A magnet 8 mm across and 2.5 mm thick, magnetised across its diameter, has to turn with a motor's shaft under an angle sensor, and this part carries it. The shaft ends in a 1:10 taper, 8.9 mm at this part's mouth and 7 mm long from there, with an M3 thread in its end; the magnet's outer face must stand 16 mm from the mouth, centred on the taper. It runs at 3,000 rpm and about 100 °C without ever slipping, since the stored zero would be lost, and must stay on the shaft while a bearing of 12 mm bore is drawn off over it. The yearly need is 40,000.

Steel round the magnet would short its field, so the hub is brass. C360 turns quickly from bar, and the taper and the outside are cut in one chucking, so they run true to each other.

The taper leans 2.9 degrees a side, well under the friction angle, so it locks once an M3 x 8 screw has drawn it up. The screw is stainless steel 316, because its head lies 0.5 mm under the magnet and a magnetic one would draw off part of the field. The bore is 7.5 mm deep and the stub 7 mm, so the taper seats before the end can touch. The screw pulls on a 2.5 mm web and reaches 5 mm into the shaft.

Its head disappears in a 6 mm counterbore, and the magnet is glued above it in an 8.06 mm pocket, flush with the top at 16 mm. The outside is 11.8 mm, which lets the 12 mm bearing pass and leaves 1.45 mm of wall just inside the taper's mouth.

CAD program (CadQuery, mm):

```python
"""Encoder hub."""

import cadquery as cq

LEAD_IN = 0.3
CLEARANCE = {2: 2.4, 2.5: 2.9, 3: 3.4, 4: 4.5}
STUB_D = 9
STUB_TAPER = 1 / 10
STUB_FROM = -4
HUB_D, HUB_MOUTH_Z = 11.8, -3  # the rear bearing and the rear shield pass over the hub
HUB_BORE_DEPTH, HUB_SEAT, HUB_MAGNET_SEAT = 7.5, 10, 13.5  # from the hub's mouth
HUB_SCREW = 3
HUB_COUNTERBORE = 6
SENSOR_MAGNET = (8, 2.5)  # a solid disc: about 100 mT at the sensor, 1.4 away


def encoder_hub_bore():
    """From the mouth: the taper that locks on the stub."""
    mouth = (STUB_D - (HUB_MOUTH_Z - STUB_FROM) * STUB_TAPER) / 2
    return [
        (mouth + LEAD_IN, 0),
        (mouth - LEAD_IN * STUB_TAPER / 2, LEAD_IN),
        (mouth - HUB_BORE_DEPTH * STUB_TAPER / 2, HUB_BORE_DEPTH),
        (CLEARANCE[HUB_SCREW] / 2, HUB_BORE_DEPTH),
    ]


def encoder_hub_pocket():
    """From the top: the magnet's pocket, with room for its glue, and under it the screw's head."""
    r, head, top = SENSOR_MAGNET[0] / 2 + 0.03, HUB_COUNTERBORE / 2, HUB_MAGNET_SEAT + SENSOR_MAGNET[1]
    return [
        (r + LEAD_IN, top),
        (r, top - LEAD_IN),
        (r, HUB_MAGNET_SEAT),
        (head, HUB_MAGNET_SEAT),
        (head, HUB_SEAT),
        (CLEARANCE[HUB_SCREW] / 2, HUB_SEAT),
    ]


r, top = HUB_D / 2, HUB_MAGNET_SEAT + SENSOR_MAGNET[1]
hub = (
    cq.Workplane("XZ")
    .polyline([
        *encoder_hub_bore(),
        *reversed(encoder_hub_pocket()),
        (r - LEAD_IN, top),
        (r, top - LEAD_IN),
        (r, LEAD_IN),
        (r - LEAD_IN, 0),
    ])
    .close()
    .revolve(360, (0, 0, 0), (0, 1, 0))
)

result = hub
```
